A coil of thin refrigerant tube hangs beside the compressor of a bench-top mill. This bracket holds it from the deck above. Heights are from the deck's underside, other distances from the upright plane on which the coil's damping pad is stuck.
- Pad: 32 mm wide, 16 mm high, 3 mm thick, facing the rear, its centre 118 mm down.
- Coil: 50 g, 32 mm long, lying across the pad. A cable tie goes round coil, pad and bracket.
- Deck: two M4 studs, 10 mm long, 16 mm apart about the pad's centreline and 18 mm in front. Each has a collar 5.5 mm across and 1 mm high.
- Vibration: about 50 Hz from the compressor and up to 35 Hz from the mill's drive. The bracket must not resonate with either.
- Room: the compressor begins 24 mm right of the centreline, below 102 mm down; foam begins 58 mm in front.
- Condensation is possible.
- Quantity: 300 a year.

The coil weighs only half a newton, so stiffness decides, not strength. An angle cut by laser from steel sheet, bent once and zinc-plated, joins deck and pad directly.

A push at the coil bends 118 mm of leg and about 12 mm of flange. At 3 mm thickness and 32 mm width the stiffness is 210,000 x 72 / (118² x 51) = 21 N/mm. With some 75 g moving, the bracket resonates at √(21,000 / 0.075) / 2π = 84 Hz, clear of both sources. The same sum for 2 mm sheet gives about 48 Hz, right at the compressor's frequency.

The leg is 126 mm long and ends level with the pad's lower edge. It is as wide as pad and coil, so the tie draws all three together evenly. The flange runs 28 mm forward over the studs. Its 6 mm holes clear the studs' collars, so it lies flat on the deck.

CAD program (FreeCAD, mm):

```python
"""Capillary hanger."""

import math

import FreeCAD as App
import Part
from FreeCAD import Vector

FRAME_T = 2
DECK_Z = 320
CAPILLARY_LEAD = 50
DRIER_TOP = 160
SOCKET = 10
CAPILLARY_Z = DRIER_TOP - SOCKET + CAPILLARY_LEAD
BED, HANGER_T, HANGER_STUDS = (32, 3, 16), 3, [(-8, -18), (8, -18)]
HANGER_Z = DECK_Z - FRAME_T


def strip(foot, tip, t, x):
    """Section of bent sheet at x: up from foot, round the bend and out to tip, the metal inside the bend."""
    r = 2 * t

    def point(y, z):
        return Vector(x, y, z)

    def bend(radius):
        mid = -r + radius * math.sqrt(0.5)
        return point(mid, mid)

    edges = [
        Part.LineSegment(point(0, foot), point(0, -r)),
        Part.Arc(point(0, -r), bend(r), point(-r, 0)),
        Part.LineSegment(point(-r, 0), point(tip, 0)),
        Part.LineSegment(point(tip, 0), point(tip, -t)),
        Part.LineSegment(point(tip, -t), point(-r, -t)),
        Part.Arc(point(-r, -t), bend(r - t), point(-t, -r)),
        Part.LineSegment(point(-t, -r), point(-t, foot)),
        Part.LineSegment(point(-t, foot), point(0, foot)),
    ]
    return Part.Face(Part.Wire([e.toShape() for e in edges]))


def holes(points, d, deep):
    """Upright holes, to that depth on both sides of each point."""
    return [Part.makeCylinder(d / 2, 2 * deep, Vector(x, y, -deep)) for x, y in points]


section = strip(CAPILLARY_Z - BED[2] / 2 - HANGER_Z, -28, HANGER_T, -BED[0] / 2)
hanger = section.extrude(Vector(BED[0], 0, 0))
hanger = hanger.cut(holes(HANGER_STUDS, 6, HANGER_T))

result = hanger
Part.show(result)
```
